- A small gear between a sliding rack and the gear of a gripper jaw. It makes the jaw shut when the rack moves forward.
- It turns on a fixed steel pin of 4 mm.
- Rack: module 1.25, pressure angle 20°, pitch line 6.0 mm from the pin's axis, tooth roots 7.56 mm from it.
- Jaw gear: 15 teeth, no profile shift, root radius 7.8 mm, centre 15.375 mm from the pin.
- Room along the pin: 5.1 mm between the deck and a cover.
- Load: up to 12.5 N at the teeth. The rack travels 10 mm, back and forth, by hand.
- Play matters, as it shows at the end of a long finger.
- Indoors, with water spilt now and then. Two per gripper, so 300 a year.

I weigh two tooth counts for these centres. Ten teeth need a profile shift of −0.2, nine a shift of +0.3. Gears this small are undercut at 20°, and a negative shift makes it worse, so I take nine. The positive shift thickens the roots.

The tip radius is 7.1 mm, which leaves about 0.46 mm to the roots of both rack and jaw gear. The root radius is 4.4 mm, so 2.4 mm of wall remain round the pin. A width of 4.7 mm runs free in the 5.1 mm.

At 12.5 N the tooth root sees roughly 12.5 / (4.7 × 1.25 × 0.25) = 9 MPa, so PETG is enough. It is printed flat and solid: the layers then lie in the plane in which the teeth bend. The bore is reamed to 4.05 mm, because a printed hole would add play that the finger magnifies. A lead-in at one end helps it onto the pin.

CAD program (build123d, mm):

```python
"""Idler."""

import math
from build123d import *

LEAD = 0.5                      # lead-in of bores and sockets
GEAR_T = 4.7
IDLER_BORE = 4.05
MODULE, PRESSURE, BACKLASH = 1.25, 20, 0.07
IDLER_TEETH, IDLER_SHIFT, IDLER_TIP_R = 9, 0.3, 7.1         # idlers under the covers
PITCH = math.pi * MODULE
TOP_DOWN = (Align.CENTER, Align.CENTER, Align.MAX)


def hole_tool(plane, d, depth, lead=LEAD):
    """A flat-bottomed hole with a lead-in, down from the plane's origin."""
    with BuildPart() as tool:
        with Locations(plane):
            Cylinder(d / 2, depth, align=TOP_DOWN)
            Cone(d / 2, d / 2 + lead, lead, align=TOP_DOWN)
    return tool.part


def from_below(x=0, y=0, z=0):
    """The mouth of a hole that goes up."""
    return Plane((x, y, z), z_dir=(0, 0, -1))


def gear(teeth, shift, tip_r, phase=0):
    """Involute spur gear with a tooth at the angle phase."""
    r, alpha = MODULE * teeth / 2, math.radians(PRESSURE)
    base, root = r * math.cos(alpha), r + MODULE * (shift - 1.25)
    half = (PITCH / 2 + 2 * shift * MODULE * math.tan(alpha) - BACKLASH) / (2 * r) + math.tan(alpha) - alpha
    roll = math.sqrt((tip_r / base) ** 2 - 1)
    flank = [(base * math.hypot(1, t), half - t + math.atan(t)) for t in (roll * k / 4 for k in range(5))]

    def polar(radius, angle):
        return radius * math.cos(angle), radius * math.sin(angle)

    step = 2 * math.pi / teeth
    with BuildSketch() as face:
        with BuildLine():
            for mid in (math.radians(phase) + k * step for k in range(teeth)):
                rising, falling = ([polar(q, mid + s * a) for q, a in flank] for s in (-1, 1))
                Line(polar(root, mid - half), rising[0])
                Spline(*rising)
                ThreePointArc(rising[-1], polar(tip_r, mid), falling[-1])
                Spline(*falling[::-1])
                Line(falling[0], polar(root, mid + half))
                ThreePointArc(polar(root, mid + half), polar(root, mid + step / 2), polar(root, mid + step - half))
        make_face()
    return face.sketch


with BuildPart() as idler:
    extrude(gear(IDLER_TEETH, IDLER_SHIFT, IDLER_TIP_R), GEAR_T)
    add(hole_tool(from_below(), IDLER_BORE, GEAR_T), mode=Mode.SUBTRACT)

result = idler.part
```
